This is the lowest deck of a small four-rotor aircraft: four flat arms are clamped on top of it, and the craft lands on the screw heads underneath. With x across from the centre line and y aft, in mm, M3 screws pass up through it at (±29, -33) and (±29.5, 55.5) for the arms, (±15.25, -10.25) and (±15.25, 20.25) for the electronics, and (±14.8, -78), (±15.2, -36.5) and (±15.5, 36) for posts, while two upright camera plates, 2 mm thick, stand on it at x ±10.5 with tabs 10 long and 1.8 deep centred on y -62. Each arm lifts up to 25 N at a motor about 120 mm beyond its outer screw; the craft flies outdoors in dry weather, must be light, may contain no carbon or glass fibre because students file it, and 400 are needed a year.

A flat deck with holes needs no tooling if it is routed from sheet. Fibre rules out carbon and glass laminates, and aluminium weighs twice as much as phenolic laminate, so I take phenolic on a paper or cotton base, 2.5 mm thick. The camera plates' 1.8 mm tabs then end inside the sheet.

The outline follows the screws: a slim body with four ears that leave at least 4 mm of laminate outside the arm screws' holes. All 14 screw holes are 3.2 mm, a clearance fit for M3.

The tab slots are 2.1 x 10.1 mm, 0.1 over the tabs. A round cutter would leave material in their corners and hold the tabs off, so each corner has a relief of 0.9 mm radius. Four windows along the centre line, away from the screws, take out just under 2 g.

The model, in CadQuery:

```python
"""Bottom plate."""

import cadquery as cq

BOTTOM_T = 2.5
M3_CLEAR = 3.2
NOSE_POST = (14.8, -78)
FRONT_POST = (15.2, -36.5)
REAR_POST = (15.5, 36)
FRONT_BOLT, REAR_BOLT = (29, -33), (29.5, 55.5)
STACK_Y, STACK_PITCH = 5, 30.5  # standard 30.5 mm stack, M3
BOTTOM_EDGE = [(0, -87, 12), (10, -82.5, 12), (19.5, -82.5, 4.4), (19.5, -74.5, 4), (17.5, -71, 6), (17.5, -41.5, 3), (35.5, -39.5, 6),
               (35.5, -28.5, 6), (21.5, -19, 12), (21.5, 31, 20), (37.5, 56.5, 6), (27.5, 64, 6), (12, 44, 6), (0, 44, 0)]
NOSE_WINDOW = [(0, -80, 2), (5.5, -76.5, 2), (4, -70.5, 2), (0, -70.5, 0)]
STACK_WINDOW, FRONT_WINDOW = (STACK_Y, 12, 14), (-26, 12, 10)  # y, width, length
CAMERA_WINDOW = (-56, 11, 16)
WINDOW_R = 3
CAMERA_W = 19
PIVOT_Y = -62
CHEEK_T = 2
TAB_L = 10
TAB_PLAY = 0.1
RELIEF_R = 0.9  # at the slots' corners, so that the tabs seat square
CHEEK_X = (CAMERA_W + CHEEK_T) / 2


def both(*places):
    """Each place on the left side, and its twin on the right."""
    return [(side * x, y) for x, y in places for side in (1, -1)]


def square(y, pitch):
    return both((pitch / 2, y - pitch / 2), (pitch / 2, y + pitch / 2))


BOLTS = both(FRONT_BOLT, REAR_BOLT)
STACK = square(STACK_Y, STACK_PITCH)


def rounded(corners):
    """A polygon whose corners (x, y, radius) are rounded."""
    shape = cq.Sketch().polygon([c[:2] for c in corners + corners[:1]])
    for x, y, radius in corners:
        if radius:
            shape = shape.reset().vertices(cq.selectors.NearestToPointSelector((x, y, 0))).fillet(radius)
    return shape.reset()


def symmetric(half):
    """The whole outline from its left half."""
    return rounded([c for c in half if c[0] or c[2]] + [(-x, y, r) for x, y, r in half[::-1] if x])


def window(y, width, length):
    return (
        cq.Workplane("XY")
        .box(width, length, BOTTOM_T, centered=(True, True, False))
        .edges("|Z")
        .fillet(WINDOW_R)
        .translate((0, y, 0))
    )


def tab_slot():
    x, y, r = (CHEEK_T + TAB_PLAY) / 2, (TAB_L + TAB_PLAY) / 2, RELIEF_R
    return (
        cq.Workplane("XY")
        .moveTo(-x, y)
        .lineTo(x, y)
        .threePointArc((x + r, y - r), (x, y - 2 * r))
        .lineTo(x, -y + 2 * r)
        .threePointArc((x + r, -y + r), (x, -y))
        .lineTo(-x, -y)
        .threePointArc((-x - r, -y + r), (-x, -y + 2 * r))
        .lineTo(-x, y - 2 * r)
        .threePointArc((-x - r, y - r), (-x, y))
        .close()
        .extrude(BOTTOM_T)
    )


plate = cq.Workplane("XY").placeSketch(symmetric(BOTTOM_EDGE)).extrude(BOTTOM_T)
plate = plate.cut(cq.Workplane("XY").placeSketch(symmetric(NOSE_WINDOW)).extrude(BOTTOM_T))
for row in (CAMERA_WINDOW, FRONT_WINDOW, STACK_WINDOW):
    plate = plate.cut(window(*row))
for x, y in both((CHEEK_X, PIVOT_Y)):
    plate = plate.cut(tab_slot().translate((x, y, 0)))

result = (
    plate
    .pushPoints(BOLTS + STACK + both(NOSE_POST, FRONT_POST, REAR_POST))
    .circle(M3_CLEAR / 2)
    .cutBlind(BOTTOM_T)
)
```
